- Seals the lid of a crawler's controller box against spray; the lid comes off only for repair.
- Datum: the middle of the box.
- Rim outline: 92 × 190 mm, corner radius 7 mm.
- The opening inside is a cross of two rectangles, 86 × 163 and 65 × 184 mm, with 5.2 mm corner radii. The rim is therefore 3 mm wide along the sides and wider at the corners.
- Four round posts, 7 mm in diameter and 2 mm high, stand on the rim at ±39 and ±88 mm. The lid is screwed down onto them, one M4 screw in each.
- There are no screws between the corners; the lid is 5 mm aluminium.
- 10 a year.

With screws only at the corners, 176 mm apart on the long sides, the seal has to be soft or it will bow the lid. Closed-cell EPDM foam gives way easily and takes up hardly any water.

The posts fix the closed gap at 2 mm. A 3 mm sheet is squeezed by a third there, however hard the screws are pulled.

The frame follows the rim inside and out, so no foam hangs into the box. Its four holes are 7.6 mm, 0.3 mm clear round each post. They share their centres with the outer corner radii, which leaves an even 3.2 mm of foam outside them.

It is laser-cut in one piece. A strip laid round the rim would have a joint, and that is where such a seal leaks. The posts place only the corners of the limp frame. With 0.3 mm of play at each end, a long side can bow by about 6 mm, right off the 3 mm rim. So the foam must have a self-adhesive back, and is stuck down along the rim before the lid goes on.

The model, in OpenSCAD:

```openscad
// Box gasket. A frame of closed-cell foam, squeezed by a third between the rim and the lid.

$fn = 96;

BOTH = [1, -1];
BOX = [92, 190, 25];
BOX_WALL = 3;
BOX_POSTS = [for (a = BOTH, b = BOTH) [a * 39, b * 88]];
GASKET_T = 3;

function pm(half) = [-half, half];

// A rectangle between two spans, with rounded corners.
module rect(u, v, radius) {
    translate([u[0] + radius, v[0] + radius])
        offset(r = radius)
            square([u[1] - u[0] - 2 * radius, v[1] - v[0] - 2 * radius]);
}

inside = [pm(BOX[0] / 2 - BOX_WALL), pm(BOX[1] / 2 - BOX_WALL)];

module gasket() {
    linear_extrude(GASKET_T)
        difference() {
            rect(pm(BOX[0] / 2), pm(BOX[1] / 2), 7);
            for (p = BOX_POSTS)
                translate(p) circle(3.8);
            rect(inside[0], pm(BOX_POSTS[0][1] - 6.5), 5.2);
            rect(pm(BOX_POSTS[0][0] - 6.5), inside[1], 5.2);
        }
}

gasket();
```
